Forty belt guards a year need a front plate, welded to the guard's side wall and removable with it. With the spindle's axis as datum, the wall's outside follows a radius of 66 mm there and 54 mm about the motor's axis, 203.6 mm away, joined by tangents. Two posts tapped M5 end flush under the plate, on the line between the axes, at 75 and 144 mm. A turning hexagon, 22 mm across flats, sticks out through the plate on the spindle's axis. The 40 mm body of a rotary union begins 9.3 mm above the plate's underside; its port pipe reaches 84 mm down from the axis, through the eye of a stay, to a hose. Pulleys turn 2.7 mm below. Fingers must stay out; the place is dry.

The plate closes the guard and carries it on two screws. It is cut flat from 1.21 mm DC01 steel to the wall's own outline, so the edge itself locates the weld. It is powder coated yellow after welding.

Two 5.5 mm holes match the posts. They lie between the pulleys, where the screws cannot foul the belt. The hexagon measures 25.4 mm over its corners, so a 32 mm hole leaves 3.3 mm around it, too little for a finger.

That hole does not pass the union's 40 mm body, so the union must be unscrewed before the guard comes off. A larger hole round the body would not save that step, since the union's pipe, stay and hose would still hold the guard, and the belt as well. It would only open the pulley to fingers, so the hole stays small.

The model, in CadQuery:

```python
"""Work guard face."""

import math
import cadquery as cq

GUARD_T = 1.21
SMALL_PULLEY = 80
LARGE_PULLEY = 112
WORK_BELT = 710
GUARD_LARGE = 132
GUARD_SMALL = 108
GUARD_POST_GAPS = (75, 60)


def sin(degrees):
    return math.sin(math.radians(degrees))


def cos(degrees):
    return math.cos(math.radians(degrees))


def belt_centres(length):
    free = length - math.pi * (SMALL_PULLEY + LARGE_PULLEY) / 2
    return (free + math.sqrt(free**2 - 2 * (LARGE_PULLEY - SMALL_PULLEY) ** 2)) / 4


def guard_posts(belt):
    return [(GUARD_POST_GAPS[0], 0), (round(belt_centres(belt)) - GUARD_POST_GAPS[1], 0)]


def belt_loop(length, large, small):
    """Two arcs of these radii and their tangents, from the spindle at the origin to the motor along +x."""
    centres = belt_centres(length)
    lean = math.degrees(math.asin((large - small) / centres))
    ax, ay = large * sin(lean), large * cos(lean)
    bx, by = centres + small * sin(lean), small * cos(lean)
    return (
        cq.Workplane("XY")
        .moveTo(ax, ay)
        .lineTo(bx, by)
        .threePointArc((centres + small, 0), (bx, -by))
        .lineTo(ax, -ay)
        .threePointArc((-large, 0), (ax, ay))
        .close()
    )


def guard_face(belt):
    posts = cq.Workplane("XY").pushPoints(guard_posts(belt)).circle(5.5 / 2).extrude(GUARD_T)
    return belt_loop(belt, GUARD_LARGE / 2, GUARD_SMALL / 2).extrude(GUARD_T).cut(posts)


rotor_bore = cq.Workplane("XY").circle(32 / 2).extrude(GUARD_T)  # for the union's rotor

result = guard_face(WORK_BELT).cut(rotor_bore)
```
